- Port half of an aircraft wing's flat centre: Clark Y, chord 280 mm, span 340 mm.
- Datum: leading edge on the flat underside, at the centre line; x aft, y outboard, z up.
- Spar: 20 mm tube at x 97, z 15.5, bonded.
- Pylon below: M5 × 20 screws at x 58 and 200, y 14, into 7 mm threads flush with the underside. It rises through the wing aft of x 222, out to y 27.
- Parachute anchor: 3 mm plate round the spar, half of it in this panel, with a 5 mm dowel at x 140, z 15.5, and an eye above the wing at x 86, z 40.
- Outer panel at y 340: 5 mm dowel at x 190, z 9; 9 × 6 mm tongue at x 80, underside z 6, 30 mm long, with M3 screws from below at y 318 and 331.
- 12 × 6 mm plugs: underside (x 125, y 12) and outer end (x 125, z 12).
- Load on the screws: 100 N at 4 g, 235 N when the parachute opens.
- 60 a year; rain, −10 to +40 °C.

The spar takes the bending, so this panel holds the wing's shape and locates its neighbours. It needs a thin skin with many exact seats inside. Sintered nylon gives both at once, at a volume that wouldn't repay moulds.

The skin is 0.8 mm. Ribs 1 mm thick, with collars round the spar, stand at the centre line and at 14, 95, 175 and 255 mm; a 1.5 mm rib with a single window ends the panel. Seven stringers under the top skin, 25 mm apart, keep it from buckling. I estimate that it buckles at 6.8 MPa and sees 3.9 at 4 g, still to be tested.

Wing screws run in 13 mm columns and seat 12 mm up, so 8 mm of each M5 × 20 reaches the 7 mm thread. The spar's bore is 20.2 mm, for a 0.1 mm bond line. The dowel's hole has 0.2 mm of play and the tongue, which lies on its pocket's floor, 0.2 mm at each side and 0.4 mm above, so the outer panel slides on by hand.

The part in build123d (millimetres):

```python
"""Centre panel left. The starboard panel is drawn first, with y outboard, and then mirrored: the finished panel runs from y 0 to -340."""

import math
from functools import cache
from build123d import *

GLUE, PLAY = 0.1, 0.2  # bond line and printed clearance, a side
CLEAR = {1.6: 1.8, 2: 2.2, 2.5: 2.8, 3: 3.4, 4: 4.5, 5: 5.5}
PYLON_HALF = 27
FOIL = [(96, 1.35, 0), (90, 2.85, 0), (80, 5.25, 0), (70, 7.35, 0), (60, 9.15, 0), (50, 10.5, 0), (40, 11.4, 0), (30, 11.7, 0), (20, 11.35, 0),
        (15, 10.7, 0.12), (10, 9.6, 0.42), (5, 7.9, 0.93), (2.5, 6.5, 1.47), (1.25, 5.55, 1.93)]
FOIL_NOSE, FOIL_FLAT, EDGE = 3.5, 20, 1
CHORD = 280
JOINT_Y = 340
NOTCH_X = 222
SKIN, RIB = 0.8, 1
CENTRE_RIBS = (14, 95, 175, 255)
STRINGER = 7
CENTRE_STRINGERS = range(35, 186, 25)
LOW_STRINGER, LOW_STRINGERS = 4, range(52, 188, 45)
SPAR_X = 97
SPAR_Z = 15.5
SPAR = (20, 1.2)
LOCK_X = 80
LOCKS = (318, 331)
LOCK_SEAT = 2.5
LOCK_HOLE = 3.8
TONGUE, TONGUE_Y, TONGUE_Z = (9, 6), (310, 387), 6  # width, thickness; from, to; underside
ANCHOR_EYE, ANCHOR_DOWEL, ANCHOR_THICK = (86, 40, 6), (140, SPAR_Z), 3  # the eye stands over the balance point
WING_BOLTS, BOLT_Y, BOLT_SEAT = (58, 200), 14, 12
DOWEL, WING_PLUG = (190, 9, 5, 30), (125, 12)
PLUG = (12, 6, 8)
UP, CUT = (Align.CENTER, Align.CENTER, Align.MIN), Mode.SUBTRACT
AFT = (1, 0, 0)
ABOVE = (0, 0, 1)
BELOW = (0, 0, -1)
STARBOARD = (0, 1, 0)


def spot(at, way=ABOVE, across=None):
    """A place whose z points along way."""
    return Location(Plane(Vector(at), x_dir=across, z_dir=way))


def seat_plug(side):
    return spot((WING_PLUG[0], side * WING_PLUG[1], 0), BELOW, AFT)


def joint_plug(side):
    return spot((WING_PLUG[0], side * JOINT_Y, WING_PLUG[1]), (0, -side, 0), AFT)


def barrel(d, z0, z1, *places, mode=Mode.ADD):
    """A boss or pin along z, at each place."""
    with Locations(*places or [Pos()]), Locations((0, 0, z0)):
        Cylinder(d / 2, z1 - z0, align=UP, mode=mode)


def block(x, y, z, *places, mode=Mode.ADD):
    """A block between three pairs of sizes, at each place; a single size is a width about the middle."""
    spans = [sorted(v) if isinstance(v, tuple | list) else (-v / 2, v / 2) for v in (x, y, z)]
    with Locations(*places or [Pos()]), Locations(tuple((a + b) / 2 for a, b in spans)):
        Box(*(b - a for a, b in spans), mode=mode)


def prism(plane, points, start, end, mode=Mode.ADD):
    """An outline on a plane, drawn out along its normal."""
    with BuildSketch(plane.offset(start)) as outline:
        with BuildLine():
            Polyline(*points, close=True)
        make_face()
    extrude(outline.sketch, end - start, dir=plane.z_dir, mode=mode)


def curve_inside(points, marks, wall):
    """The points of an outline that runs anticlockwise in x and y, moved in by wall."""
    if not wall:
        return points
    curve = Edge.make_spline(points, parameters=marks)
    return [p + Vector(-t.Y, t.X) * wall for p in points for t in [curve.tangent_at(p)]]


def wing_section(y, nose, chord, share=1, wall=0):
    """The aerofoil across the span at y."""
    rows = [(x, top) for x, top, _ in FOIL] + [(0, FOIL_NOSE)] + [(x, low) for x, _, low in FOIL[::-1] if x <= FOIL_FLAT]
    points = [Vector(nose + chord, EDGE)] + [Vector(nose + chord * x / 100, max(chord * share * z / 100, EDGE + 1.2 + (100 - x) / 10 if k < len(FOIL) and x > 80 else 0)) for k, (x, z) in enumerate(rows)]
    marks = [0] + [10 + math.sqrt(x) * (-1 if k < len(FOIL) else 1) for k, (x, _) in enumerate(rows)]
    points, first = curve_inside(points, marks, wall), int(wall > 0)
    points = [Vector(p.X, y, p.Y) for p in points[first:-1]] + [Vector(points[-1].X, y, wall)]
    heel = Vector(points[0].X, y, wall)
    return Wire([Edge.make_spline(points, parameters=marks[first:]), Edge.make_line(points[-1], heel), Edge.make_line(heel, points[0])])


SPAR_AXIS = spot((SPAR_X, 0, SPAR_Z), STARBOARD)


def wing_body(y0, y1, taper=0, wall=0):
    return Solid.make_loft([wing_section(y, 0, CHORD - taper * y, 1, wall) for y in (y0, y1)], True)


def rib(y0, y1, chord, spar=0, closed=False):
    """A lightened rib, with a collar round the spar"""
    block((-5, CHORD + 5), (y0, y1), (-5, 45))
    with BuildSketch(Plane.XZ.offset(1 - y0)) as windows:
        for x0, x1, z, high in [(0.07 * chord, LOCK_X - 10, 0.056 * chord, 0.055 * chord), (SPAR_X + 18, 0.61 * chord, 0.046 * chord, 0.058 * chord), (0.65 * chord, 0.8 * chord, 0.028 * chord, 0.028 * chord)][:1 if closed else 3]:
            with Locations(((x0 + x1) / 2, z)):
                SlotOverall(x1 - x0, high)
    extrude(windows.sketch, y0 - y1 - 2, mode=CUT)
    if spar:
        barrel(spar + 2.2, y0 - 4, y1 + 4, SPAR_AXIS)


def stringers(places, y0, y1, low_end, taper=0):
    """Webs along the span, under the top skin and on the bottom one"""
    def top(x, y):
        chord = CHORD - taper * y
        (x1, z1, _), (x0, z0, _) = next((a, b) for a, b in zip(FOIL, FOIL[1:]) if b[0] <= 100 * x / chord)
        return chord * (z0 + (z1 - z0) * (100 * x / chord - x0) / (x1 - x0)) / 100

    for x in places:
        prism(Plane.YZ, [(y0, top(x, y0) - STRINGER), (y1, top(x, y1) - STRINGER), (y1, 45), (y0, 45)], x - SKIN / 2, x + SKIN / 2)
    block(SKIN, (y0, low_end), (-5, LOW_STRINGER), *[(x, 0) for x in LOW_STRINGERS])


def tongue_pocket(y0, y1, grown, place=Pos(), high=None):
    block(TONGUE[0] + 2 * grown, (y0, y1), high or (TONGUE_Z, TONGUE_Z + TONGUE[1] + 2 * grown), place * Pos(LOCK_X, 0, 0))


def anchor_outline(grown=0):
    """Round the spar, the dowel and the eye; its y is the wing's height."""
    ends = [(Vector(SPAR_X, SPAR_Z), SPAR[0] / 2 + 3.5 + grown), (Vector(ANCHOR_DOWEL), DOWEL[2] / 2 + 3 + grown), (Vector(ANCHOR_EYE[:2]), ANCHOR_EYE[2] / 2 + 4 + grown)]
    sides = []
    for (a, r), (b, s) in zip(ends, ends[1:] + ends[:1]):
        outward = (b - a).normalized().rotate(Axis.Z, -math.degrees(math.acos((r - s) / (b - a).length)))
        sides.append((a + outward * r, b + outward * s))
    return Face(Wire([e for (a, b), (c, _) in zip(sides, sides[1:] + sides[:1]) for e in (Edge.make_line(a, b), Edge.make_tangent_arc(b, b - a, c))]))


def plug_pocket(place, z0, z1, grown=GLUE):
    block(PLUG[0] + 2 * grown, PLUG[1] + 2 * grown, (z0, z1), place)


@cache
def make_centre_panel_right():
    bolts = [Pos(x, BOLT_Y, 0) for x in WING_BOLTS]
    locks = [Pos(LOCK_X, y, 0) for y in LOCKS]
    dowel, anchor_dowel = spot((DOWEL[0], JOINT_Y, DOWEL[1]), STARBOARD), spot((ANCHOR_DOWEL[0], 0, ANCHOR_DOWEL[1]), STARBOARD)
    with BuildPart() as inside:
        rib(-3, RIB, CHORD, SPAR[0])
        for y in CENTRE_RIBS:
            rib(y, y + RIB, CHORD, SPAR[0])
        rib(JOINT_Y - 1.5, JOINT_Y + 3, CHORD, closed=True)
        stringers(CENTRE_STRINGERS, 0, JOINT_Y, JOINT_Y)
        extrude(Plane.XZ * anchor_outline(1.4), ANCHOR_THICK / 2 + 1.2, dir=STARBOARD)
        barrel(DOWEL[2] + 4, 0, DOWEL[3] / 2 + 1, anchor_dowel)
        barrel(SPAR[0] + 3, LOCKS[0] - 8, JOINT_Y + 3, SPAR_AXIS)
        tongue_pocket(TONGUE_Y[0] - 3, JOINT_Y, 1.8, high=(-1, SPAR_Z))
        barrel(13, -1, 40, *bolts)
        barrel(DOWEL[2] + 4, -DOWEL[3] / 2 - 1, 1, dowel)
        plug_pocket(seat_plug(1), -8, 1, 1.3)
        plug_pocket(joint_plug(1), -1, 9, 1.3)
        block((NOTCH_X - PLAY - SKIN, 300), (-5, PYLON_HALF + PLAY + SKIN), 90)
    with BuildPart() as holes:
        barrel(SPAR[0] + 2 * GLUE, -9, JOINT_Y + 9, SPAR_AXIS)
        extrude(Plane.XZ.offset(1) * anchor_outline(PLAY), ANCHOR_THICK / 2 + GLUE + 1, dir=STARBOARD)
        barrel(DOWEL[2] + GLUE, -1, DOWEL[3] / 2 + 2, anchor_dowel)
        tongue_pocket(TONGUE_Y[0] - 4, JOINT_Y + 1, PLAY)
        barrel(LOCK_HOLE, 0, SPAR_Z - 1.5, *locks)
        barrel(LOCK_HOLE + 2.8, -1, LOCK_SEAT, *locks)
        barrel(CLEAR[5], -1, 40, *bolts)
        barrel(10.2, BOLT_SEAT, 40, *bolts)
        barrel(DOWEL[2] + PLAY, -DOWEL[3] / 2 - 2, 1, dowel)
        plug_pocket(seat_plug(1), -9, 1)
        plug_pocket(joint_plug(1), -1, 10)
        block((NOTCH_X - PLAY, 300), (-5, PYLON_HALF + PLAY), 90)
    with BuildPart() as half:
        add(wing_body(0, JOINT_Y))
        add(wing_body(-1, JOINT_Y + 1, wall=SKIN) - inside.part, mode=CUT)
        add(holes.part, mode=CUT)
    return half.part


right = make_centre_panel_right()

with BuildPart() as left:
    add(mirror(right, Plane.XZ, mode=Mode.PRIVATE))

result = left.part
```
